Two circuit boards are stacked in a servo and held by two M2 screws, which pass through both boards into the case. This part keeps the boards apart at each screw.

- The boards have 2.2 mm holes for the screws.
- A header and receptacle join the boards. Their bodies add up to 6.8 mm. They must not be pressed together, but should close to within about 0.3 mm.
- Keep within a 4.6 mm circle round each screw; beyond it the boards carry parts.
- The screw clamps with up to about 300 N, and the stack must not work loose under vibration.
- 2,000 a year, two in each servo.

The connector bodies need 6.8 mm, so the spacer is 7 mm long and leaves 0.2 mm between them. The screws then clamp the spacers and not the solder joints.

It is a plain sleeve, turned and drilled from 6061-T6 bar. Unlike plastic, aluminium won't creep under the screw and let the stack loosen. The bore is 2.2 mm, the same as the holes in the boards. The outside is 3.6 mm, well inside the 4.6 mm circle, with a 0.7 mm wall. All four edges have a 0.1 mm chamfer, so no burr cuts into the boards. At 300 N the chamfered ends carry 300 / 4.56 = 66 MPa. Both ends are alike, so it can't be fitted the wrong way round.

CAD program (CadQuery, mm):

```python
"""Board spacer."""

import cadquery as cq

SMALL_CLEAR = 2.2
EDGE = 0.2
SPACER_LONG = 7
SPACER_D = 3.6

bore = SMALL_CLEAR
outside = SPACER_D
length = SPACER_LONG
c = EDGE / 2

result = (
    cq.Workplane("XY")
    .circle(outside / 2)
    .circle(bore / 2)
    .extrude(length)
    .edges("%CIRCLE")
    .chamfer(c)
)
```
